At the back of a servo motor, this part encloses the encoder and carries its connector. It comes off when the encoder is replaced. Distances are rearward from the motor's flat rear face.

- Motor: round register 73.92 mm across, 4 mm high; four M4 threads on a 71 mm square; a 2 mm rubber gasket, 74.6 mm inside and 82 mm outside, to be squeezed by a quarter.
- Encoder: 48 mm across, with a cap that reaches 39.3 mm back. The two ears that hold it reach 35.3 mm from the axis, and lie with their screws 5 to 8.2 mm back. A loop of fifteen 0.7 mm wires lies round it.
- Connector: 38 mm square flange on a gasket, four M3 screws on a 30 mm square, facing sideways, centred 21.5 mm back. Its rear parts reach 9 mm inward.
- Room: 65 mm from the axis, 70 mm back.
- IP65, coolant splash, knocks. 6,000 a year.

A closed cup with a side opening suits pressure die casting in A380; one slide forms the connector's pocket. The side walls are 3.2 to 3.6 mm thick with draft, and the end is 3.2 mm. The cover reaches 52 mm back, which leaves 9.5 mm behind the encoder's cap for the wires.

A 74 mm bore, machined 4 mm deep, centres it on the register. Round each M4 screw an 8 mm land stands 1.5 mm above the gasket face. The lands meet the motor metal to metal, so the 2 mm gasket is always squeezed to 1.5 mm, however hard the screws are pulled.

The connector's seat is a 40 mm wide pad, milled flat 58 mm from the axis. Behind it a 34 mm square pocket opens into the cup, with a post in each corner for an M3 thread. Six fins run along each side.

CAD program (build123d, mm):

```python
"""Encoder cover. Its closed end lies on z = 0 and its mouth faces up, toward the motor, whose rear face is at z = 52. The connector faces -Y."""

import math
from build123d import *

FACE_Z = 195  # the motor's front face, above the closed end of this cover
FLANGE_T = 14
HOUSING_L = 116
REAR_T = 13
HOUSING_Z = FACE_Z - FLANGE_T - HOUSING_L
REAR_Z = HOUSING_Z - REAR_T
STOCK = 0.6
DRAFT_OUT, DRAFT_IN = 1.5, 2.5
CAST_R = 1.6
LEAD_IN = 0.5
REGISTER_D = 74
REGISTER_H = 4
GASKET_GAP = 1.5
COVER_D, COVER_WALL, COVER_DRAFT = 78, 3.2, 1
COVER_H = REAR_Z - GASKET_GAP
FOOT, FOOT_Z, FOOT_R = 82, 43, 5.5
COVER_SCREWS, COVER_HOLE = 71, 4.5
COVER_LAND_D = 8  # round each screw, so that it clamps metal to metal outside the gasket
FOOT_CORE_D, FOOT_CORE_AT, FOOT_CORE_DEPTH = 4, (18.5, -39), 7  # keeps the wall even where the pad meets the foot
FINS_AT, FIN_T, FIN_END, FIN_TIP = (7, 12, 17), 1.6, 5.5, (39.4, 40.7)
SEAT, SEAT_R = 40, 5  # the square that carries a receptacle
POCKET, POCKET_R, POST_R = 34, 2.5, 3.3
COVER_SEAT_Y, ENCODER_PLUG_Z = 58, 30.5
SOCKET_SCREWS = 30
SOCKET_THREAD_L = 8
PITCH = {3: 0.5, 4: 0.7, 5: 0.8, 6: 1}  # ISO coarse threads
TAP_DRILL = {3: 2.5, 4: 3.3, 5: 4.2, 6: 5}
DRILL_POINT = 140
UP = (Align.CENTER, Align.CENTER, Align.MIN)


def lean(height, angle):
    return height * math.tan(math.radians(angle))


def square(side):
    return [(x * side / 2, y * side / 2) for x, y in ((1, 1), (-1, 1), (-1, -1), (1, -1))]


def outline(corners, plane=Plane.XY):
    """A polygon; a corner with a third number is rounded by it."""
    with BuildSketch() as flat:
        with BuildLine():
            Polyline(*[c[:2] for c in corners], close=True)
        make_face()
        for c in corners:
            if len(c) > 2:
                fillet(flat.vertices().sort_by_distance((*c[:2], 0))[0], c[2])
    return plane * flat.sketch


def section(corners):
    """The half section, as (radius, height), of something round."""
    return outline(corners, Plane.XZ)


def drilled_depth(d, thread_length):
    return thread_length + 3 * PITCH[d]


def tapped_hole(d, length):
    """A blind thread with its drilled run-out, going down from the origin."""
    r, deep = TAP_DRILL[d] / 2, drilled_depth(d, length)
    with BuildPart() as hole:
        revolve(section([(0, 0), (d / 2, 0), (d / 2, -length), (r, -length), (r, -deep), (0, -deep - lean(r, 90 - DRILL_POINT / 2))]), axis=Axis.Z)
    return hole.part


def bored_out(line):
    return section([(0, line[0][1]), *line, (0, line[-1][1])])


def pocket_outline():
    """The room behind a receptacle, with a post in each corner for its screws."""
    with BuildSketch() as flat:
        Rectangle(POCKET, POCKET)
        with Locations(*square(SOCKET_SCREWS)):
            Circle(POST_R, mode=Mode.SUBTRACT)
        fillet(flat.vertices(), POCKET_R)
    return flat.sketch


COVER_SEAT = Plane((0, -COVER_SEAT_Y, ENCODER_PLUG_Z), (1, 0, 0), (0, -1, 0))
COVER_POCKET_DEPTH = 29
COVER_BORE_LINE = [(REGISTER_D / 2 + LEAD_IN, COVER_H), (REGISTER_D / 2, COVER_H - LEAD_IN), (REGISTER_D / 2, COVER_H - REGISTER_H)]


def cover_room():
    top, mouth = COVER_H + STOCK, REGISTER_D / 2 - 0.3
    with BuildPart() as room:
        revolve(section([(0, COVER_WALL), (mouth - lean(top - COVER_WALL, DRAFT_OUT), COVER_WALL, CAST_R), (mouth, top), (0, top)]), axis=Axis.Z)
        with BuildSketch(Plane.XY.offset(top)):
            with Locations(*[(side * FOOT_CORE_AT[0], FOOT_CORE_AT[1]) for side in (-1, 1)]):
                Circle(FOOT_CORE_D / 2)
        extrude(amount=-FOOT_CORE_DEPTH, taper=2 * DRAFT_IN)
    return room.part


def cover_pocket():
    with BuildPart() as pocket:
        extrude(COVER_SEAT.offset(STOCK) * pocket_outline(), amount=-COVER_POCKET_DEPTH, taper=2)
    return pocket.part


def cover_casting():
    top, low = COVER_H + STOCK, ENCODER_PLUG_Z - SEAT / 2
    with BuildPart() as casting:
        revolve(section([(0, 0), (COVER_D / 2, 0, 1), (COVER_D / 2 + lean(top, COVER_DRAFT), top), (0, top)]), axis=Axis.Z)
        with BuildSketch(Plane.XY.offset(top)):
            RectangleRounded(FOOT + 0.4, FOOT + 0.4, FOOT_R)
        extrude(amount=FOOT_Z - top, taper=COVER_DRAFT)
        with Locations(*[(x, y, top) for x, y in square(COVER_SCREWS)]):
            Cone(COVER_LAND_D / 2 + STOCK, COVER_LAND_D / 2 + STOCK / 2, GASKET_GAP, align=UP)
        wide = SEAT / 2 + lean(top - low, COVER_DRAFT)
        extrude(outline([(-wide, top), (-SEAT / 2, low, SEAT_R), (SEAT / 2, low, SEAT_R), (wide, top)], Plane.XZ), amount=COVER_SEAT_Y + STOCK, dir=(0, -1, 0))
        for y in (*FINS_AT, *[-y for y in FINS_AT]):
            with BuildSketch(Plane.XY.offset(FIN_END)):
                with Locations((0, y)):
                    Rectangle(2 * FIN_TIP[0], FIN_T)
            with BuildSketch(Plane.XY.offset(FOOT_Z)):
                with Locations((0, y)):
                    Rectangle(2 * FIN_TIP[1], FIN_T + 2 * lean(FOOT_Z - FIN_END, COVER_DRAFT))
            loft(ruled=True)
        add(cover_room(), mode=Mode.SUBTRACT)
        add(cover_pocket(), mode=Mode.SUBTRACT)
    return casting.part


with BuildPart() as cover:
    add(cover_casting())
    split(bisect_by=Plane.XY.offset(COVER_H), keep=Keep.BOTTOM)
    split(bisect_by=COVER_SEAT, keep=Keep.BOTTOM)
    with Locations(*[(x, y, COVER_H) for x, y in square(COVER_SCREWS)]):
        Cylinder(COVER_LAND_D / 2, GASKET_GAP, align=UP)
    revolve(bored_out(COVER_BORE_LINE), axis=Axis.Z, mode=Mode.SUBTRACT)
    with Locations(*square(COVER_SCREWS)):
        Hole(COVER_HOLE / 2)
    with Locations(COVER_SEAT):
        with Locations(*square(SOCKET_SCREWS)):
            add(tapped_hole(3, SOCKET_THREAD_L), mode=Mode.SUBTRACT)

result = cover.part
```
